This housing turns round the fixed spigot of a roof water monitor and carries the worm that drives it. Heights count from the inlet face, x and y from the spigot's axis. Inside are a fixed wormwheel, 138 mm across, at heights 79 to 99; a lock ring, 122 across, up to 116; a 118 x 4 thrust washer below the wheel; and under that a 95 x 100 x 25 bush. A dust ring, 97 inside, is squeezed between the spigot at height 44.5 and the housing's underside at 47; fixed flange bolts on a 180 circle reach height 44 beneath it. The worm, 36.6 across, lies along x at y = -81, height 89, in two 17 x 40 x 13.25 taper bearings starting 34 either side of x = 0, with a 0.5 shim outside the one at the drive. One inner ring must be backed from the far end while it is pressed on; an M30 x 1.5 cap then shuts that end. The drive's 40 mm spigot and two M8 studs, 28 above and below the worm, meet a face at x = 54. A cover with a 142 pilot sits at height 124 on M8 screws at (-44, -101), (34, -101) and (±62, 62). An M4 x 6 screw goes into the front at x = 34, height 55. An 18 mm stop pin hangs below at (0, -67); it meets a fixed one, at (0, 67) when the housing points ahead, just past a travel of 170 degrees either way. Lift is 8.7 kN, stop torque 435 N·m. Outdoors; 150 a year.

A closed gear room with a worm tunnel beside it is a natural casting. At 150 a year it is sand cast in A356 round one core, parted at the worm's height so that both halves draw with 1.5 degrees of draft.

The round wall is about 9 mm thick. The floor is much thicker, because it holds the 25 mm bush and passes the lift to the thrust washer; a lip left below the bush gives it something to stand on.

Two cheeks carry the worm. A single 40 mm bore from the drive's face takes both bearings, so they are in line by construction, and the 36.6 mm worm passes through it. A circlip groove holds the bearings. At the far end an M30 x 1.5 hole admits an anvil for the pressing.

The stop pin has a reamed hole 20 mm deep in the floor. A 4 mm drain lets out spent grease and any water, and an M6 thread takes a grease nipple.

The model, in CadQuery:

```python
"""Pan housing."""

import math
import cadquery as cq

X, Y, Z = cq.Vector(1, 0, 0), cq.Vector(0, 1, 0), cq.Vector(0, 0, 1)
PITCH = {4: 0.7, 6: 1, 8: 1.25}
DRAFT = 1.5  # of the sand castings
STOCK = 2.5  # on their machined faces
EASE = 0.5  # lead-in chamfers
FLOAT = 0.2
SHIM = (28, 39.9, 0.5)


class Holes:
    def __init__(self, points, along, d, depth, kind="clear", thread=0, pitch=0):
        self.points, self.along, self.d, self.depth = points, along, d, depth
        self.kind, self.thread, self.pitch = kind, thread, pitch


def tapped(points, along, size, thread, through=False, pitch=None):
    """Tapped holes; blind ones are drilled three pitches deeper than the thread."""
    pitch = pitch or PITCH[size]
    return Holes(points, along, size, thread + (0 if through else 3 * pitch), "tapped through" if through else "tapped", thread, pitch)


def seat(point, along, d, depth):
    """A bored seat with a flat floor and a lead-in."""
    return Holes([point], along, d, depth, "seat")


MAIN_CENTRES, MAIN_FACE = 81, 20  # the worm and its wheel; the pair locks itself
PAN_WORM_Z = 89
PAN_WORM = cq.Plane((0, -MAIN_CENTRES, PAN_WORM_Z), Y, X)
LOW_JOURNAL = 95
LOW_BUSH = (LOW_JOURNAL, 100, 25)
THRUST_T = 4  # washers of filled PTFE
HOUSING_R, HOUSING_Z0, HOUSING_Z1 = 81, 47, 124
GEAR_ROOM_R, GEAR_MOUTH_R = 71.5, 68.5  # as cored, round the wheel and where the cover's seat is cut
WHEEL_Z0 = PAN_WORM_Z - MAIN_FACE / 2
FLOOR_Z = WHEEL_Z0 - THRUST_T - FLOAT
PAN_PIN_D, PAN_STOP_R, PIN_DEEP = 18, 67, 20  # the stop pins' noses meet 1.4 degrees past the travel
PIN_HOLE_UNDER = 0.03
FRAME_Y, CHEEKS, WORM_TUBE_R, CAP_FACE, ADAPTER_FACE = -110, ((-52, -36), (22, 60)), 25, -57, 54
WORM_BEARING, WORM_BEARING_AT = (17, 40, 13.25), 34  # taper roller bearing 30203
WORM_SEAT_END = WORM_BEARING_AT + WORM_BEARING[2]
CIRCLIP_T, CIRCLIP_D, CIRCLIP_SLOT = 1.75, 42.5, 1.85  # DIN 472 for a 40 bore: it keeps the worm in mesh while its actuator is off
CIRCLIP_END = WORM_SEAT_END + SHIM[2] + CIRCLIP_T
COVER_SCREWS, LUG_R = [(-44, -101), (34, -101), (62, 62), (-62, 62)], 10
COVER_PILOT = 142
STUD_R, FACED_TO = 28, -55.5
HOUSING_SEATS = [seat((0, 0, FLOOR_Z), -Z, *LOW_BUSH[1:]), seat((0, 0, HOUSING_Z1), -Z, COVER_PILOT, 8)]
HOUSING_LIP = seat((0, 0, HOUSING_Z0), Z, LOW_JOURNAL + 1, 4)  # the bush stands on it
HOUSING_WORM_SEAT = seat((ADAPTER_FACE, -MAIN_CENTRES, PAN_WORM_Z), -X, WORM_BEARING[1], ADAPTER_FACE + WORM_SEAT_END)
HOUSING_TOP_HOLES = tapped([(x, y, HOUSING_Z1) for x, y in COVER_SCREWS], -Z, 8, 18)
HOUSING_STUDS = tapped([(ADAPTER_FACE, -MAIN_CENTRES, PAN_WORM_Z + dz) for dz in (STUD_R, -STUD_R)], -X, 8, 16)
HOUSING_CAP_HOLE = tapped([(CAP_FACE, -MAIN_CENTRES, PAN_WORM_Z)], X, 30, -CAP_FACE - WORM_SEAT_END, through=True, pitch=1.5)
HOUSING_PIN = Holes([(0, -PAN_STOP_R, HOUSING_Z0)], Z, PAN_PIN_D - PIN_HOLE_UNDER, PIN_DEEP, "reamed flat")
HOUSING_DRAIN = Holes([(0, 63.5, HOUSING_Z0)], Z, 4, 25)  # lets out spent grease, and water if a ring leaks
HOUSING_NIPPLE = tapped([(28, FRAME_Y - 1.5, PAN_WORM_Z + 11)], Y, 6, 17, through=True)
CHEEK_HOLE = tapped([(34, FRAME_Y - 0.1, 55)], Y, 4, 8)


def section_plane(plane):
    """The plane of (r, z) through the given plane's axis."""
    return cq.Workplane(cq.Plane(plane.origin, plane.xDir, -plane.yDir))


def spin(section, plane):
    """Revolves a section of (r, z) about the plane's z."""
    return section_plane(plane).polyline(section).close().revolve(360, (0, 0, 0), (0, 1, 0))


def rod(r, z0, z1, plane):
    return spin([(0, z0), (r, z0), (r, z1), (0, z1)], plane)


def blend(r, radius, plane):
    """The cast fillet round a tube where it stands on the plane."""
    near = radius * (1 - math.sqrt(0.5))
    return (
        section_plane(plane)
        .moveTo(0, 0)
        .lineTo(r + radius, 0)
        .threePointArc((r + near, near), (r, radius))
        .lineTo(0, radius)
        .close()
        .revolve(360, (0, 0, 0), (0, 1, 0))
    )


def tap_drill(holes):
    return round(holes.d - holes.pitch + 0.001, 1)


def hole_section(h):
    r, tip = h.d / 2, math.tan(math.radians(20))
    if h.kind == "seat":
        return [(r + EASE, 0), (r, EASE), (r, h.depth), (0, h.depth)]
    if h.kind == "tapped":
        core = tap_drill(h) / 2
        return [(r, 0), (r, h.thread), (core, h.thread), (core, h.depth), (0, h.depth + core * tip)]
    if h.kind == "reamed flat":
        return [(r, 0), (r, h.depth - EASE), (r - 0.25, h.depth - EASE), (r - 0.25, h.depth), (0, h.depth)]
    return [(r, 0), (r, h.depth), (0, h.depth)]


def bore(body, *sets):
    """Takes the holes out of the piece."""
    for h in sets:
        for p in h.points:
            body = body.cut(spin([(0, 0)] + hole_section(h), cq.Plane(p, normal=h.along)))
    return body


def pan_housing_outside():
    """As cast, parted at the worm's axis."""
    up, down = HOUSING_Z1 + STOCK - PAN_WORM_Z, PAN_WORM_Z - HOUSING_Z0 + STOCK
    parting = cq.Plane((0, 0, PAN_WORM_Z), X, Z)
    lean = math.tan(math.radians(DRAFT))
    body = spin([(0, -down), (HOUSING_R - down * lean, -down), (HOUSING_R, 0), (HOUSING_R - up * lean, up), (0, up)], parting)
    for x0, x1 in CHEEKS:
        outline = cq.Sketch().rect(x1 - x0 + 2, -39 - FRAME_Y).vertices().fillet(4)
        for side, reach in ((Z, up), (-Z, down)):
            plane = cq.Plane(((x0 + x1) / 2, (FRAME_Y - 41) / 2, PAN_WORM_Z), X, side)
            body = body.union(cq.Workplane(plane).placeSketch(outline).extrude(reach, taper=DRAFT))
    for x, y in COVER_SCREWS[2:]:
        width = 2 * LUG_R + 1
        lug = (
            cq.Workplane(parting)
            .center(x * 0.8, y * 0.8)
            .slot2D(0.4 * math.hypot(x, y) + width, width, math.degrees(math.atan2(y, x)))
            .extrude(up, taper=DRAFT)
        )
        body = body.union(lug)
    body = body.union(
        spin([(0, CAP_FACE - STOCK - 1), (WORM_TUBE_R, CAP_FACE - STOCK), (WORM_TUBE_R, CHEEKS[1][0] + 5), (0, CHEEKS[1][0] + 5)], PAN_WORM)
    )
    for x, side in ((CHEEKS[0][1], X), (CHEEKS[1][0], -X)):
        body = body.union(blend(WORM_TUBE_R, 3.5, cq.Plane((x, -MAIN_CENTRES, PAN_WORM_Z), Y, side)))
    return body


def worm_window(plane):
    """Where a worm's tube opens into its wheel's room."""
    return cq.Workplane(plane).box(24, 28, 2 * WORM_BEARING_AT, centered=(False, True, True))


def pan_housing_core():
    top, neck, wall = HOUSING_Z1 + 30, HOUSING_Z1 - HOUSING_SEATS[1].depth, LOW_JOURNAL / 2 - STOCK
    room = spin(
        [(0, HOUSING_Z0 - 28), (wall - 2, HOUSING_Z0 - 28), (wall, HOUSING_Z0 - STOCK), (wall, FLOOR_Z + STOCK), (58, FLOOR_Z + STOCK), (61, FLOOR_Z - 4),
         (GEAR_ROOM_R - 3, FLOOR_Z - 4), (GEAR_ROOM_R, FLOOR_Z - 1), (GEAR_ROOM_R, neck), (GEAR_MOUTH_R, neck + 2), (GEAR_MOUTH_R, HOUSING_Z1 + STOCK),
         (GEAR_MOUTH_R - 2, top), (0, top)],
        cq.Plane.XY(),
    )
    tube = spin(
        [(0, CAP_FACE - 26), (12, CAP_FACE - 25), (12, -WORM_SEAT_END + 3), (16.5, -WORM_SEAT_END + 4), (16.5, ADAPTER_FACE + 30), (0, ADAPTER_FACE + 31)],
        PAN_WORM,
    )
    return room.union(tube).union(worm_window(PAN_WORM))


housing = pan_housing_outside().cut(pan_housing_core())
for z in (HOUSING_Z1 + 7, HOUSING_Z0 - 7):
    housing = housing.cut(cq.Workplane(origin=(0, 0, z)).box(240, 240, 14))
housing = housing.cut(rod(62, FLOOR_Z, FLOOR_Z + 4, cq.Plane.XY()))
for x in (ADAPTER_FACE + 10, CAP_FACE - 10):
    housing = housing.cut(cq.Workplane(origin=(x, FACED_TO - 35, PAN_WORM_Z)).box(20, 70, 100))
housing = bore(housing, *HOUSING_SEATS, HOUSING_LIP, HOUSING_WORM_SEAT, HOUSING_TOP_HOLES, HOUSING_STUDS, HOUSING_CAP_HOLE, HOUSING_PIN, HOUSING_DRAIN, HOUSING_NIPPLE, CHEEK_HOLE)
housing = housing.cut(rod(CIRCLIP_D / 2, CIRCLIP_END - CIRCLIP_SLOT, CIRCLIP_END, PAN_WORM))

result = housing
```
